A small gearmotor has to hang on a 3 mm beech wall so that it can slide 2 mm downward to tighten a belt, and come out for repair. Your part joins motor and wall. Datum: the wall's outer face, which is also the plane of the motor's front, with the shaft at the origin.

The motor passes through a 13 mm wide slot in the wall, open at the bottom. Its front has a pilot 4 mm across and 0.7 mm high, and two M1.6 threads, 3 mm deep, at 4.5 mm on either side of the shaft. The wall has two upright slots for M2 bolts, 10 mm on either side. A hand can reach them only from behind the wall.

A pulley 15 mm across turns on the shaft, its near face 3.6 mm from the datum. The belt pulls upward with about 5 N, and the torque stays below 22 mN·m. The wall reaches 14.5 mm to one side of the shaft. 400 a year.

With the pulley 3.6 mm away, thickness decides. An M1.6 screw head is 1.3 mm high, so a 2 mm plate leaves 0.3 mm and a 3 mm plate would foul. In 2 mm, aluminium threads would wear with repeated adjustment; stainless 304 holds five turns of M2 and needs no coating.

The bolts can be turned only from behind, where nobody can hold a nut in front. So the plate itself is tapped M2, at 10 mm on either side.

It is laser-cut to 25 × 12 mm with 2 mm corners. That laps the wall by 6 mm on each side of the motor's slot and stays within the wall's edge. A 4.2 mm hole centres the motor on its pilot, and two 1.8 mm holes clear the motor's screws. With M1.6 × 4 screws, 2 mm of thread reaches into the motor, short of the bottom. Tumbling takes off the burrs, so the plate slides on the beech without cutting in.

The model, in build123d:

```python
"""Motor plate."""

from build123d import *

MOTOR_PILOT = 4
MOTOR_HOLES = 9
PLATE = 2
PLATE_WIDE = 25
PLATE_HIGH = 12
PLATE_BOLTS = 20
BOLT = 2
MOTOR_SCREW_HOLE = 1.8


def plate_outline():
    with BuildSketch() as outline:
        RectangleRounded(PLATE_WIDE, PLATE_HIGH, 2)
        Circle(MOTOR_PILOT / 2 + 0.1, mode=Mode.SUBTRACT)
    return outline.sketch


with BuildPart() as plate:
    extrude(plate_outline(), PLATE)
    with GridLocations(MOTOR_HOLES, 0, 2, 1):
        Hole(MOTOR_SCREW_HOLE / 2)
    with GridLocations(PLATE_BOLTS, 0, 2, 1):
        Hole(BOLT / 2)

result = plate.part
```
